This plate closes one side of a small tracked robot's hull, which works standing in slurry. 600 a year. Datum: x forward, z up from the floor, in mm.

- It closes the ends of 4 mm stainless 304 sheets whose outer faces run through (-374, 240), (-374, 125), (-356, 52), (377, 52), (377, 183), (246, 183) and (246, 240). The three lower bends have 9 mm outer radii; the one at (246, 183) has 5 mm.
- A flat frame sits on the top edge at z 240.
- A bearing pad, 122 outside and 75 bore, sits on the outer face at (-290, 120) and is sealed to the plate from both sides. A 75 mm spigot passes through it. Its six M8 through-holes, on a 100 mm circle, must not leak into the hull.
- A boss with a 12 mm spigot is fixed from inside at (-190, 120) and takes 900 N.
- Track load: 2.8 kN horizontal at the pad, 69 mm outside the plate.

The plate has to join stainless sheet in closed, watertight seams, so I use the same 304 and weld it. A flat laser-cut blank gives the whole outline and both holes in one cut.

The outline follows the outer faces of the folded sheets, bend radii included, so the plate covers their ends and the seam runs along one continuous edge.

I make it 6 mm thick. The track load bends the wall at the bearing pad, and 6 mm is (6/4)³ = 3.4 times as stiff as the 4 mm of the other sheets.

The drive hole is 86 mm, not 75. That leaves a 5.5 mm ledge of the pad showing inside, where the inner seam goes. It still stops 3 mm short of the pad's M8 holes, so the plate closes them from behind. The boss gets a 12.2 mm hole, which locates its spigot until the seam closes it.

The part in build123d (millimetres):

```python
"""Side plate, drawn flat: x forward, y up from the floor (the brief's z), thickness along z."""

import math
from build123d import *

PITCH, TEETH, LINKS = 40, 17, 46
AXLE_X = (LINKS - TEETH) * PITCH / 4
WHEEL_D, BELT_T, TREAD_H = 206, 9, 8
AXLE_Z = WHEEL_D / 2 + BELT_T + TREAD_H
SHEET, SHEET_R, WALL_T = 4, 5, 6
TAIL_X, HEEL_X, STEP_X, NOSE_X = -374, -356, 246, 377
BELLY_Z, CREASE_Z, DECK_Z, WALL_Z = 52, 125, 183, 240
BELLY_PATH = [(TAIL_X, WALL_Z), (TAIL_X, CREASE_Z), (HEEL_X, BELLY_Z), (NOSE_X, BELLY_Z), (NOSE_X, DECK_Z - SHEET)]
DECK_PATH = [(NOSE_X, DECK_Z), (STEP_X, DECK_Z), (STEP_X, WALL_Z)]
WALL_HOLE = 86
TORQUE_ARM = 100
BOSS_SPIGOT = 12


def nearest(vertices, point):
    return min(vertices, key=lambda v: math.dist((v.X, v.Y), point))


with BuildPart() as part:
    with BuildSketch() as outline:
        Polygon(*BELLY_PATH[:-1], *DECK_PATH, align=None)
        for corner in BELLY_PATH[1:-1]:
            fillet(nearest(outline.vertices(), corner), SHEET_R + SHEET)
        fillet(nearest(outline.vertices(), DECK_PATH[1]), SHEET_R)
        with Locations((-AXLE_X, AXLE_Z)):
            Circle(WALL_HOLE / 2, mode=Mode.SUBTRACT)
        with Locations((TORQUE_ARM - AXLE_X, AXLE_Z)):
            Circle(BOSS_SPIGOT / 2 + 0.1, mode=Mode.SUBTRACT)  # locates the boss, whose seam closes it
    extrude(amount=WALL_T)

result = part.part
```
